- The moving jaw face that holds a battery module endwise on a pallet and centres it crosswise.
- Datum: pallet top, module centre line, module end face.
- Module: 174 mm wide, with 6 mm radii on its upright end corners. Its painted end must not be marked. It stands on a bed 15 mm high. A steel band, sunk 5 mm into the end, lies 50 to 70 mm up.
- Carrier: a 15 mm aluminium plate, 195 mm wide, from 17 to 72 mm up, its face 16 mm from the module. It has M6 threads 50 mm up, at 0 and ±74 mm.
- Force: 500 N from a hand screw.
- 30 a year.

Acetal is soft enough to spare the paint, and it mills cleanly. The pad covers the carrier's 195 x 55 mm face and fills the 16 mm gap.

At each side a cheek reaches 10 mm forward at 45 degrees and catches the module's corner. With the module centred, 0.2 mm is left at each cheek, which lets it sit off centre by about 0.3 mm. The inner corners have a 5 mm radius, which clears the module's 6 mm and still suits a normal cutter. A 6.5 mm radius would be too large: from 0.1 mm off centre the module's corner would ride up on it, and at 0.3 mm the end would stand 0.04 mm off the face.

The end bears on about 162 x 35 mm, so 500 N gives 0.09 MPa.

Acetal creeps under a tight screw. The three holes are therefore 8 mm wide, for steel sleeves 8 mm long that take the clamping load. Counterbores 8 mm deep leave the 6 mm heads 2 mm behind the face, clear of the module.

CAD program (CadQuery, mm):

```python
"""Pusher pad. x = 0 is the pallet's middle: the module's end face lies at x = 394, with the module on its -x side. y = 0 is the module's centre line, z = 0 the pallet's top."""

import cadquery as cq

CBORE = {3: 6.5, 4: 8, 5: 10, 6: 11, 8: 15, 10: 18, 12: 20}
LIMITER_D, LIMITER_L = 8, 8  # steel sleeves under M6 screws that clamp plastics


def both(half, middle=0):
    return (middle - half, middle + half)


CELLS = 13
CELL_PITCH = 74
CELLS_X = -105
END_T = 18
STACK_X = both(CELLS * CELL_PITCH / 2 + END_T, CELLS_X)
VEE_Y, VEE_L = 83.8, 10  # cheeks at 45 degrees centre the module by its corners
PUSHER_X, PUSHER_W, PUSHER_Z = (STACK_X[1] + 16, STACK_X[1] + 31), 195, (17, 72)


def jaw(face, back, width):
    """The outline of a jaw with its two centring cheeks."""
    tip = face + (VEE_L if face > back else -VEE_L)
    side = [(face, VEE_Y), (tip, VEE_Y + VEE_L), (tip, width / 2), (back, width / 2)]
    return side + [(x, -y) for x, y in reversed(side)]


pad = (
    cq.Workplane("XY", origin=(0, 0, PUSHER_Z[0]))
    .polyline(jaw(STACK_X[1], PUSHER_X[0], PUSHER_W))
    .close()
    .extrude(PUSHER_Z[1] - PUSHER_Z[0])
    .edges("|Z and (not <X) and (not >X)")
    .fillet(5)  # a radius of 5 clears the module's corner of 6
)

# the screws enter at the module's end face and run along +x
screws = cq.Plane(origin=(STACK_X[1], 0, 50), xDir=(0, 1, 0), normal=(-1, 0, 0))
result = (
    pad.copyWorkplane(cq.Workplane(screws))
    .rarray(74, 1, 3, 1)
    .cboreHole(LIMITER_D, CBORE[6], 16 - LIMITER_L, 16)
)
```
